Job: hold the two bearings of a twin road wheel under a rubber-track crawler. The hub stands still; an axle turns in it with a cast wheel on each end.

Measured from the hub's middle:
- A steel plate stands across the middle and carries the hub. It is 12 mm thick at the road wheels and 20 mm at the raised front ones.
- Two 6204 bearings (20 × 47 × 14) sit at 28 to 42 mm each side, against a 28 mm axle collar that is 56 mm long.
- A 30 × 47 × 7 lip seal sits outside each bearing.
- The wheels' webs begin 57 mm out, and their rims leave a radius of 54 mm free.
- The track's guide lugs pass between the rims, 18 to 37 mm out each side, and reach in to a radius of 37.5 mm.

The worst load is 3.4 kN upward, when the machine rocks on one wheel pair a side, with 1.7 kN sideways at the tread, radius 62.5 mm. Expect mud and hosing. We build 5,000 of these a year.

Both bearings and both seals are 47 mm outside, so one bore size serves all four. I turn the hub from thick-walled S235 tube, 58 mm outside and 100 mm long. That leaves 5.5 mm round the seats, 7 mm to each wheel's web and 8.5 mm to the track's guide lugs.

S235 welds readily to the frame plate. The weld lies at the middle, and the seats begin about 28 mm out, so at least 17 mm of tube separates them from the plate's faces and keeps most of the distortion away.

Between the seats the bore drops to 42 mm, which leaves a shoulder of 2.5 mm for each outer ring. One shoulder stands at 28 mm and the other at 27.7. This 0.3 mm of play keeps the bearings from being clamped against each other.

The bearings' middles are 70 mm apart. The side force adds 1,700 × 62.5 / 70 = 1.5 kN to the 1.7 kN that each carries, about half of a 6204's static rating.

The part in FreeCAD (millimetres):

```python
"""Wheel hub."""

import FreeCAD as App
import Part
from FreeCAD import Vector

END_FLOAT = 0.3
HUB_D = 58
HUB_HALF = 50
SEAL_SLEEVE = 8


def stepped(outside, inside=(), edge=0.5):
    """Half the section of a turned piece. Each list is a start, then (diameter, end) for each step. Outer corners are chamfered."""
    def corners(steps, sign):
        starts = [steps[0], *[z for _, z in steps[1:]]]
        points = [(d / 2, z) for (d, end), start in zip(steps[1:], starts) for z in (start, end)]
        out = []
        for k, (r, z) in enumerate(points):
            other = k + (1 if k % 2 else -1)
            proud = edge and r and (not 0 <= other < len(points) or sign * (r - points[other][0]) > edge)
            if not proud:
                out += [(r, z)]
            elif k % 2:
                out += [(r, z - edge), (r - sign * edge, z)]
            else:
                out += [(r - sign * edge, z), (r, z + edge)]
        return out
    bore = corners(inside, -1) if inside else [(0, outside[0]), (0, outside[-1][1])]
    points = [Vector(r, 0, z) for r, z in corners(outside, 1) + bore[::-1]]
    return Part.Face(Part.makePolygon(points + points[:1]))


BEARINGS = {6204: (20, 28.6, 47, 14), 6205: (25, 33.6, 52, 15), 6206: (30, 40.2, 62, 16), 6207: (35, 46.8, 72, 17),
            6305: (25, 36.6, 62, 17), 6306: (30, 44.6, 72, 19), 6209: (45, 57.6, 85, 19), 22209: (45, 54.4, 85, 23)}  # bore, inner ring, outside, width
WHEEL_SHOULDER = HUB_HALF - SEAL_SLEEVE - BEARINGS[6204][3]

seat = BEARINGS[6204][2]
section = stepped([-HUB_HALF, (HUB_D, HUB_HALF)], [-HUB_HALF, (seat, -WHEEL_SHOULDER), (42, WHEEL_SHOULDER - END_FLOAT), (seat, HUB_HALF)])
hub = section.revolve(Vector(0, 0, 0), Vector(0, 0, 1), 360)

result = hub
Part.show(result)
```
